A drone's spray tank hangs between four legs. Design the piece that joins one leg to the tank's shoulder.

- The leg is a 22 mm tube leaning 21° from upright, its foot away from the tank.
- Two M4 threaded inserts in the tank have their top faces level, 32 mm apart fore and aft. Take those faces as the datum height. The leg's axis crosses the level 7 mm above them, 36 mm outboard of the inserts.
- The tank is moulded, and the inserts may lie 0.5 mm off their places.
- At assembly the leg slides through; afterwards the piece must grip it firmly, and come free again for service.
- Load: 160 N downward in a hard landing, at the rear legs, which bear the larger share of the full tank.
- Spray drift and rinse water. 800 a year.

The piece is a level pad and a collar with a leaning bore, milled from 6061-T6. Keeping the collar's faces level and tilting only the bore by 21° leaves one slanted set-up.

The bore is 22.2 mm, so the leg slides in freely. Over the collar's 14 mm height the tilted bore wanders sideways. I therefore make the collar 36 mm long and 29 mm wide, which leaves about 3.4 mm of wall all round. A 1.5 mm slit and one M3 screw, on the side away from the tank, close it on the leg.

The pad is 5 mm thick and 48 mm long, with an 18 mm wide neck. The load acts 18 mm from the collar: 160 × 18 / 75 mm³ = 38 MPa.

Its two holes are 5 mm for M4 screws, which takes up the 0.5 mm scatter of the inserts. After tumbling it is anodised, with the thread and bore kept clear.

CAD program (FreeCAD, mm):

```python
"""Tank hanger. A slit collar on the leg, with a pad that reaches over the tank's shoulder. The origin is on the leg's axis, 7 mm above the top faces of the tank's inserts; the tank lies toward -x."""

import math
import FreeCAD as App
import Part
from FreeCAD import Vector

CLEAR = {3: 3.4, 4: 4.5}
SPOT_D = 6.2  # spot face under an M3 head
CORNER_R = 3.2  # inside corners, for a 6 mm cutter
SLIT = 1.5
LEG_D = 22
LEG_SPLAY = 21
LEG_FIT = 0.2
SPLAY_SIN, SPLAY_COS = math.sin(math.radians(LEG_SPLAY)), math.cos(math.radians(LEG_SPLAY))
HANGER_H, HANGER_RING, HANGER_LUG, HANGER_PINCH_X = 14, (36, 29), (27, 12), 22
HANGER_PAD, HANGER_PAD_X, HANGER_PAD_T, HANGER_NECK, HANGER_PITCH = (17, 48), -36, 5, 18, 32
HANGER_HOLE = 5
Y = Vector(0, 1, 0)


def rod(at, way, d, length):
    return Part.makeCylinder(d / 2, length, at, way)


def block(xs, ys, zs):
    return Part.makeBox(xs[1] - xs[0], ys[1] - ys[0], zs[1] - zs[0], Vector(xs[0], ys[0], zs[0]))


def slot(length, width, z, height):
    r = width / 2
    c = length / 2 - r
    wire = Part.Wire([
        Part.Arc(Vector(c, -r, z), Vector(c + r, 0, z), Vector(c, r, z)).toShape(),
        Part.LineSegment(Vector(c, r, z), Vector(-c, r, z)).toShape(),
        Part.Arc(Vector(-c, r, z), Vector(-c - r, 0, z), Vector(-c, -r, z)).toShape(),
        Part.LineSegment(Vector(-c, -r, z), Vector(c, -r, z)).toShape(),
    ])
    return Part.Face(wire).extrude(Vector(0, 0, height))


def near(shape, test):
    """The upright edges whose x and y pass the test."""
    upright = [e for e in shape.Edges if e.BoundBox.XLength < 0.01 and e.BoundBox.YLength < 0.01]
    return [e for e in upright if test(e.CenterOfMass.x, e.CenterOfMass.y)]


DOWN_LEG = Vector(SPLAY_SIN, 0, -SPLAY_COS)
BOTTOM = -HANGER_H / 2

collar = slot(*HANGER_RING, BOTTOM, HANGER_H)
lug = block((0, HANGER_LUG[0]), (-HANGER_LUG[1] / 2, HANGER_LUG[1] / 2), (BOTTOM, -BOTTOM))
collar = collar.fuse(lug).removeSplitter()
collar = collar.makeFillet(CORNER_R, near(collar, lambda x, y: abs(abs(y) - HANGER_LUG[1] / 2) < 0.01 and x < HANGER_LUG[0] - 1))

pad_z = (BOTTOM, BOTTOM + HANGER_PAD_T)
pad = block(
    (HANGER_PAD_X - HANGER_PAD[0] / 2, HANGER_PAD_X + HANGER_PAD[0] / 2),
    (-HANGER_PAD[1] / 2, HANGER_PAD[1] / 2),
    pad_z,
)
pad = pad.makeFillet(3, near(pad, lambda x, y: True))
neck = block((HANGER_PAD_X, 0), (-HANGER_NECK / 2, HANGER_NECK / 2), pad_z)
plan = slot(*HANGER_RING, BOTTOM, HANGER_PAD_T).multiFuse([neck, pad]).removeSplitter()
plan = plan.makeFillet(CORNER_R, near(plan, lambda x, y: abs(abs(y) - HANGER_NECK / 2) < 0.01))

hanger = collar.fuse(plan)
hanger = hanger.cut(rod(Vector(HANGER_PINCH_X, -HANGER_LUG[1] / 2, 0), -Y, SPOT_D, HANGER_LUG[1]))
hanger = hanger.removeSplitter()

hanger = hanger.cut(rod(DOWN_LEG * (-HANGER_H * 2), DOWN_LEG, LEG_D + LEG_FIT, HANGER_H * 4))
hanger = hanger.cut(block((0, HANGER_LUG[0]), (-SLIT / 2, SLIT / 2), (-HANGER_H, HANGER_H)))
hanger = hanger.cut(rod(Vector(HANGER_PINCH_X, 0, 0), -Y, CLEAR[3], HANGER_LUG[1]))
hanger = hanger.cut(rod(Vector(HANGER_PINCH_X, 0, 0), Y, 3, HANGER_LUG[1]))
for y in (-HANGER_PITCH / 2, HANGER_PITCH / 2):
    hanger = hanger.cut(rod(Vector(HANGER_PAD_X, y, -HANGER_H), Vector(0, 0, 1), HANGER_HOLE, HANGER_H * 2))

result = hanger
Part.show(result)
```
